- Job: carries one end of a wheeled machine base, and spreads its casters and levelling feet across the machine.
- Datum: the middle of the foot, on its underside.
- The base's spine, a steel tube 101.6 mm wide and 76.2 mm high, meets one side at the middle, with undersides level.
- Two casters at 265 mm either side of the middle, and two levelling feet at 135 mm. Each has an M12 stem from below, held by a rivet nut that needs a 16 mm hole.
- The caster's top plate is 62 mm across; its wheel trails the stem by 35 mm.
- Load: up to 750 N on each caster, from any direction as it swivels.
- Its ends must be closed.
- Indoor floor, occasional knocks.
- 120 a year.

The foot is a beam loaded near its ends, so I use the spine's own tube section, 101.6 x 76.2 mm. The two then weld together flush, top and bottom. At 750 N, with the wheel swivelled outward, the bending moment beside the spine is 750 N x (0.214 + 0.035) m = 187 N m, only about 5 MPa.

The wall is therefore set by the caster stems, not by the beam. A trailing wheel tips its stem with 750 N x 35 mm = 26 N m, and the lower wall alone takes that around a 16 mm hole. I choose 4.76 mm.

A length of 629 mm leaves 49.5 mm beyond each caster's axis, enough for its 31 mm plate radius and the end plug. The tube is sawn square, and its four holes are drilled in a jig in the lower wall only. It is powder-coated after the base is welded.

The part in CadQuery (millimetres):

```python
"""Cross foot. The origin is in the middle of the tube, 38.1 above the underside."""

import cadquery as cq

TUBE_W, TUBE_H, TUBE_R = 101.6, 76.2, 6.4
FOOT_WALL = 4.76
CROSS_FOOT_L = 629
CASTER_Y = 265
LEVELLER_Y = 135
RIVET_NUT_D = 16

length = CROSS_FOOT_L
wall = FOOT_WALL
holes = [-CASTER_Y, -LEVELLER_Y, LEVELLER_Y, CASTER_Y]
d = RIVET_NUT_D

outside = cq.Workplane("XY").box(length, TUBE_W, TUBE_H).edges("|X").fillet(TUBE_R)
inside = (
    cq.Workplane("XY")
    .box(length, TUBE_W - 2 * wall, TUBE_H - 2 * wall)
    .edges("|X")
    .fillet(TUBE_R - wall)
)
bores = (
    cq.Workplane("XY", origin=(0, 0, -TUBE_H / 2))
    .pushPoints([(x, 0) for x in holes])
    .circle(d / 2)
    .extrude(wall)
)

result = outside.cut(inside).cut(bores)
```
